Over a crucible of molten KOH hangs a shutter made of two layers. The lower layer, wanted here, takes the melt's glow and spatter so that the upper one stays cooler.
- Melt at up to 700 °C; crucible bore 196.2 mm, to be covered but for the stem's way in
- Carried by twelve pins of 6 mm from the plate above, on 95 mm radius about the crucible axis, the first at 15° from the x axis and the rest every 30°; their shoulders keep the layers 7 mm apart
- The shutter turns about a pivot at x 104, y 115 mm from the crucible axis, and opens 100° counter-clockwise seen from above
- It closes round a 7.94 mm stem that stands on the crucible axis; a 4.8 mm hand probe for the melt uses the same way in
- The crucible's rear lifting ear rises 262 mm from the pivot
- The upper plate hangs from one side, so weight here bends it
- Nothing that KOH dissolves; make 12 a year

Twelve pins carry this layer near its edge, so it needs little stiffness of its own and can be thin. I take 1.21 mm nickel sheet: π/4 × 204² × 1.21 × 8.9e-6 = 0.35 kg before the slot is cut. That spares the plate above, which is held at one side only. Nickel is the metal that the melt leaves alone, and I order low-carbon 201 because this face is the hottest of the shutter.

At 204 mm across, the disc overlaps the crucible's bore by 3.9 mm and leaves 3.9 mm of metal outside the pin holes. Its edge sweeps 155 + 102 = 257 mm from the pivot, short of the rear ear.

The holes are 6.2 mm for 6 mm pins. The stem's slot is 11 mm wide and follows an arc of 155 mm radius about the pivot, open at the rim, so the stem runs in with 1.5 mm on either side. It starts only 1°, or 2.7 mm, past the stem's place and sweeps 46° from there. That leaves 2.7 + 1.5 = 4 mm beyond the stem, so a shutter that swings a degree too far still clears it. A slot that ran on 11°, or 30 mm, would leave 30 × 11 mm = 3.3 cm² of the melt open for nothing. All of it is one flat laser cut.

The model, in FreeCAD:

```python
"""Shutter shield."""

import math
import FreeCAD as App
import Part
from FreeCAD import Vector

THIN = 1.21
AXIS_X = -46
AXIS_Y = -15
PIVOT_X = 58
PIVOT_Y = 100
PIVOT_AT = (PIVOT_X - AXIS_X, PIVOT_Y - AXIS_Y)
SHIELD_D = 204
STEM_SLOT_W, STEM_SLOT = 11, (1, -46)  # start and sweep about the pivot; it runs out at the far rim, so that the shutter closes round the holder's stem
SPACER_N = 12
SPACER_R = 95
SPACER_PIN = 6


def polar(r, angle, z=0, about=(0, 0)):
    return Vector(about[0] + r * math.cos(math.radians(angle)), about[1] + r * math.sin(math.radians(angle)), z)


SPACERS = [polar(SPACER_R, (k + 0.5) * 360 / SPACER_N) for k in range(SPACER_N)]


def stem_slot(t):
    """Passes the holder's stem, or the melt probe."""
    bearing = math.degrees(math.atan2(-PIVOT_AT[1], -PIVOT_AT[0]))
    start = bearing + STEM_SLOT[0]
    end = start + STEM_SLOT[1]
    middle = (start + end) / 2
    r = math.hypot(*PIVOT_AT)
    half = STEM_SLOT_W / 2

    outer = [polar(r + half, a, about=PIVOT_AT) for a in (start, middle, end)]
    inner = [polar(r - half, a, about=PIVOT_AT) for a in (end, middle, start)]
    start_tip = polar(r, start, about=PIVOT_AT) + polar(half, start + 90)
    end_tip = polar(r, end, about=PIVOT_AT) + polar(half, end - 90)

    arcs = [
        Part.Arc(*outer),
        Part.Arc(outer[2], end_tip, inner[0]),
        Part.Arc(*inner),
        Part.Arc(inner[2], start_tip, outer[0]),
    ]
    profile = Part.Wire([arc.toShape() for arc in arcs])
    return Part.Face(profile).extrude(Vector(0, 0, t))


def shutter_holes(t):
    holes = [Part.makeCylinder((SPACER_PIN + 0.2) / 2, t, p) for p in SPACERS]
    return holes + [stem_slot(t)]


shield = Part.makeCylinder(SHIELD_D / 2, THIN)

result = shield.cut(shutter_holes(THIN))
Part.show(result)
```
